We need the screw ring for the filler of a drone's spray tank. It presses a separate polypropylene lid onto its gasket, and is joined to that lid for good.

Heights are from the lid's underside, z = 0, when closed. The lid is 2.5 mm thick and 49.5 mm in radius; its top is free for you from radius 45 outward. The neck's mouth is at z = -2. It has an outside thread of 104 mm, pitch 3 mm, 19 mm long, and below that a flange of radius 54. Round the neck the tank has a raised seat of radius 60, with its top at z = -24; the tank's own top is at z = -28.

Squeezing the gasket takes about 50 N. People open it with wet gloves, dozens of times a day, and spray drifts onto it. 2,000 a year.

Wet gloves decide the size. The thread alone would make a ring of about 110 mm; I carry the outside out to 144 mm, with eight groups of three grip bars that bring it to about 155. At that width 3 N m takes only 20 N from each side of the hand. The bars start at radius 69.6, within the skirt's wall. From 70, their draft would part the two outer bars of each group from the round skirt near their tops, by a slit up to 0.25 mm wide and about 4 mm deep, which can't be moulded.

The ring is polypropylene, like the lid, so the two can be welded. The weld is ultrasonic, and a flat face on the flat lid would give the melt no place to start. So the ring's face on the lid has a pointed ridge 0.6 mm high, all round at radius 47. It melts away in the weld, and the ring then lies flat on the lid. To keep the walls thin it is a double skirt under a 3 mm top. The inner sleeve has the thread and ends at z = -18, 3 mm above the neck's flange. That gives 16 mm of thread, five turns, for a load of only 50 N.

The outer skirt goes on down to z = -24. It ends outside the raised seat, level with the seat's top and 4 mm above the tank's, and keeps drifting spray off the thread.

The top's inner edge lies on the lid from radius 45 outward, right over the gasket. The bore is moulded plain, and the thread is cut afterwards.

The part in CadQuery (millimetres):

```python
"""Filler cap."""

import cadquery as cq

FILLER_D = 104
FILLER_THREAD = 18
CAP_D = 150
CAP_SKIRT = 24
THREAD_PAST = 1

LID_T = 2.5


def cap_moulding():
    """The ring that screws the lid down; z = 0 is the face of the lid that presses the gasket."""
    r, rim, top = FILLER_D / 2, CAP_D / 2 - 3, LID_T + 3
    profile = [(45, LID_T), (45.2, top), (rim - 12, top), (rim - 11, top + 1.5), (rim - 1, top + 1.5), (rim, -CAP_SKIRT), (rim - 2.5, -CAP_SKIRT), (rim - 3.5, top - 1.5),
               (rim - 10, top - 1.5), (rim - 11, LID_T), (r + 2.7, LID_T), (r + 2.4, -FILLER_THREAD), (r - 1.9, -FILLER_THREAD), (r - 2.15, LID_T),
               (47.35, LID_T), (47, LID_T - 0.6), (46.65, LID_T)]  # the last three are the weld's ridge, which melts into the lid
    part = cq.Workplane("XZ").polyline(profile).close().revolve(360, (0, 0, 0), (0, 1, 0))
    part = part.edges("%CIRCLE").filter(lambda e: abs(e.radius() - (rim - 1)) < 0.01).fillet(3)
    part = part.edges("%CIRCLE").filter(lambda e: abs(e.radius() - (rim - 3.5)) < 0.01).fillet(1)

    # grips, rooted so deep that their draft doesn't part them from the skirt
    grips = (
        cq.Workplane("XY", origin=(0, 0, -CAP_SKIRT))
        .pushPoints([(rim + 1.3, v) for v in (-9, 0, 9)])
        .rect(7.4, 4)
        .extrude(CAP_SKIRT + 1.5, combine=False, taper=1.5)
    )
    for k in range(8):
        part = part.union(grips.rotate((0, 0, 0), (0, 0, 1), 45 * k))
    return part


bore = cq.Workplane("XY", origin=(0, 0, -FILLER_THREAD)).circle(FILLER_D / 2).extrude(FILLER_THREAD + THREAD_PAST)

result = cap_moulding().cut(bore)
```
